Four of these sit in each plug of a leak sensing cable, so we need 80,000 a year. Each receives a 1.57 mm round pin with a 1.3 mm bullet nose and must press on it with 0.5 to 3 N from each side, over at least 1.5 mm of wipe.

Measure depth from the plug's face. The pin enters through a 1.8 hole in a wall 1.4 thick and stops at 6.4. Behind that wall is a room 2.0 x 2.93, up to a step at depth 8. From there a 2.93 square seat with 0.7 corners runs to 11, then widens to 3.1 at depth 20.

The contact goes in from the rear and must resist being drawn forward when the pin leaves. The plug ends at 21. A wire of up to 1.0 mm is soldered on behind it, within 4.5 mm, and resin later buries that joint. Current is under 1 mA, so the surface must stay clean at very low load.

Spring, seat and solder joint can all come from one strip, so I stamp the contact from 0.25 phosphor bronze in a progressive die and finish it in gold, which stays clean at under 1 mA.

A 3.0 square box, rolled to a 0.3 seam, presses into the 2.93 seat. Its front edge stops on the step, which takes the pull of the leaving pin.

Two leaves, 1.5 wide, run 5.6 forward from the box to a throat of 1.0. The pin spreads each by 0.285. Force is 3 x 110,000 x 0.00195 x 0.285/5.6³ = 1.0 N, and the root sees about 375 MPa, which hard phosphor bronze bears elastically. The tips flare to 1.4 to lead the nose in. Wipe is 6.4 − 1.3 − 2.4 = 2.7 mm.

A narrow neck leads to a barrel 2.0 square, 1.5 inside and 3.5 long, ending 4 mm behind the plug, where an iron can reach it.

The model, in OpenSCAD:

```openscad
// Socket contact.

$fn = 96;

EPS = 0.01;

PLUG_L = 21;
TAIL_L = 4;
BARREL_L = 3.5;

// the socket is rolled from strip: a box with two leaves, and a barrel
STRIP = 0.25;
CORNER = 0.75;
SEAM = 0.3;

BOX_W = 3;
BOX_AT = 8;
BOX_END = 20;
BARREL_W = 2;

// the throat is narrower than the pin
LEAF_W = 1.5;
LEAF_ROOT = 0.3;
TIP_AT = 1.7;
FLARE_L = 0.7;
THROAT = 1;
MOUTH = 1.4;
LEAF = [
    [BOX_W / 2 - STRIP, BOX_AT + EPS],  // the root runs into the box wall
    [BOX_W / 2 - STRIP, BOX_AT - LEAF_ROOT],
    [THROAT / 2, TIP_AT + FLARE_L],
    [MOUTH / 2, TIP_AT]
];

barrel = PLUG_L + TAIL_L - BARREL_L;
wide = BOX_W / 2 - CORNER;
narrow = BARREL_W / 2 - CORNER;

function reverse(points) = [for (i = [len(points) - 1 : -1 : 0]) points[i]];

function left_normal(a, b) = let (d = b - a) [-d.y, d.x] / norm(d);

// The points of an open polyline moved to its left, with sharp corners.
function offset_left(points, distance) =
    let (
        last = len(points) - 1,
        normals = [for (i = [0 : last - 1]) left_normal(points[i], points[i + 1])]
    )
    [
        for (i = [0 : last])
            let (a = normals[max(i - 1, 0)], b = normals[min(i, last - 1)])
                points[i] + distance * (a + b) / (1 + a * b)
    ];

module rounded_square(width, r) {
    offset(r = r)
        square(width - 2 * r, center = true);
}

// A square tube that shares the socket's floor, with its seam toward +x.
module rolled(width, front, back) {
    translate([(width - BOX_W) / 2, 0, -back])
        linear_extrude(back - front)
            difference() {
                rounded_square(width, CORNER);
                rounded_square(width - 2 * STRIP, CORNER - STRIP);
                translate([0, -SEAM / 2])
                    square([width, SEAM]);
            }
}

module leaf() {
    inside = [for (p = reverse(LEAF)) [p.x, -p.y]];
    rotate([90, 0, 90])
        linear_extrude(LEAF_W, center = true)
            polygon(concat(inside, reverse(offset_left(inside, STRIP))));
}

// the neck, with ends that run into the floors of the box and the barrel
module neck() {
    translate([-BOX_W / 2, 0, 0])
        rotate([90, 0, 90])
            linear_extrude(STRIP)
                polygon([
                    [-wide, -BOX_END + EPS],
                    [-wide, -BOX_END],
                    [-narrow, -barrel],
                    [-narrow, -barrel - EPS],
                    [narrow, -barrel - EPS],
                    [narrow, -barrel],
                    [wide, -BOX_END],
                    [wide, -BOX_END + EPS]
                ]);
}

union() {
    rolled(BOX_W, BOX_AT, BOX_END);
    leaf();
    mirror([0, 1, 0]) leaf();
    neck();
    rolled(BARREL_W, barrel, barrel + BARREL_L);
}
```
